We need the lid for an electronics box that sits on a motor and gets splashed with coolant. The box's rim is 31 by 83 mm with 3.3 mm corner radii and a 2.2 mm wall. It has four M2 threads, 3.9 mm in from the edges. A soft rubber gasket, 1 mm thick, lies on the rim and surrounds the screws; its corners are cut off 2.55 mm diagonally outward from each screw, so the rim is bare there. The gasket should be squeezed by 20%, no matter who tightens the screws. M2 x 8 cap screws are used, with heads 3.8 mm across and 2 mm high, and these shouldn't stand proud where hands and straps catch them. Yearly need: 5,000.

If the screws alone set the squeeze, each fitter would get a different one. So the lid has a foot at each corner, on the bare rim beyond the screw, that stands 0.8 mm below the gasket's seat. The lid stops there with the 1 mm rubber squeezed by 20%. Feet and seat are milled, because their difference in height is what counts.

It is die-cast in A380, 4.7 mm high above the gasket, with a 2.2 mm roof and a hollow underneath that leaves a solid border round the screws. The heads lie in notches at the corners, on seats 2.3 mm above the gasket's face. Their tops come to 4.3 mm, 0.4 below the lid's. The notches are open to the outside, so the die needs no slides and water runs out.

The model, in CadQuery:

```python
"""Interface lid. z = 0 is its seat on the gasket, 0.8 mm above the box's rim; y = 0 lies 20 mm in from one end of the rim, midway across it."""

import math
import cadquery as cq

STOCK = 0.5  # machining stock on die castings
DRAFT_IN = 2
DRAFT_PIN = 3
BOX_W = 31
BOX_FRONT = -63
BOX_BACK = 20
BOX_R = 3.3
BOX_WALL = 2.2
LID_H, LID_SEAT, LID_NOTCH = 4.7, 2.3, 6.7  # the screws' heads lie in notches at the corners
GASKET_GAP = 0.8
LID_FOOT = 2.9
LID_INSET = 3.9
LID_SCREWS = [(side * (BOX_W / 2 - LID_INSET), y) for y in (BOX_FRONT + LID_INSET, BOX_BACK - LID_INSET) for side in (-1, 1)]


def outline(corners):
    """A sketch through corners (x, y, radius)."""
    points = [(x, y) for x, y, _ in corners]
    sketch = cq.Sketch().polygon([*points, points[0]])
    for x, y, radius in corners:
        sketch = sketch.reset().vertices(cq.selectors.NearestToPointSelector((x, y, 0))).fillet(radius)
    return sketch.reset()


def drafted(sketch, start, end, angle, tip_r=0):
    """A prism of a flat shape from z = start to end, narrowing by the draft angle; tip_r rounds its far edges."""
    prism = cq.Workplane("XY", origin=(0, 0, start)).placeSketch(sketch).extrude(end - start, taper=angle)
    if tip_r:
        prism = prism.faces(">Z").edges().fillet(tip_r)
    return prism


def box_corners():
    x = BOX_W / 2
    return [(a, b, BOX_R) for a, b in ((x, BOX_FRONT), (x, BOX_BACK), (-x, BOX_BACK), (-x, BOX_FRONT))]


def box_room(boss_r):
    """The inside of housing and lid, round a screw boss in each corner."""
    x, front, back = BOX_W / 2 - BOX_WALL, BOX_FRONT + BOX_WALL, BOX_BACK - BOX_WALL
    step = LID_INSET + boss_r - BOX_WALL
    side = [(x - step, front, 1.5), (x - step, front + step, boss_r - 0.3), (x, front + step, 1.5), (x, back - step, 1.5), (x - step, back - step, boss_r - 0.3), (x - step, back, 1.5)]
    return [*side, *[(-a, b, r) for a, b, r in reversed(side)]]


def between_feet(reach, beyond=4):
    """An outline round the lid that cuts each corner, reach from its screw."""
    x, front, back = BOX_W / 2 + beyond, BOX_FRONT - beyond, BOX_BACK + beyond
    cut = 2 * (LID_INSET + beyond) - reach * math.sqrt(2)
    side = [(x - cut, front), (x, front + cut), (x, back - cut), (x - cut, back)]
    return [*side, *[(-a, b) for a, b in reversed(side)]]


def interface_lid_casting():
    casting = drafted(outline(box_corners()), -GASKET_GAP - STOCK, LID_H, DRAFT_IN, 1)
    casting = casting.cut(drafted(outline(box_room(4.6)), -GASKET_GAP - STOCK, LID_H - BOX_WALL, DRAFT_PIN, 0.8))
    square = cq.Sketch().rect(2 * LID_NOTCH, 2 * LID_NOTCH).vertices().fillet(LID_NOTCH - LID_INSET).reset()
    notch = drafted(square, LID_SEAT, LID_H + 1, -DRAFT_PIN)
    for x, y, _ in box_corners():
        casting = casting.cut(notch.translate((x, y, 0)))
    return casting


lid = (
    interface_lid_casting()
    .cut(cq.Workplane("XY", origin=(0, 0, -GASKET_GAP)).rect(200, 200).extrude(-2))
    .cut(cq.Workplane("XY").polyline(between_feet(LID_FOOT)).close().extrude(-2))
    .copyWorkplane(cq.Workplane("XY", origin=(0, 0, LID_SEAT)))
    .pushPoints(LID_SCREWS)
    .hole(2.4)
)

result = lid
```
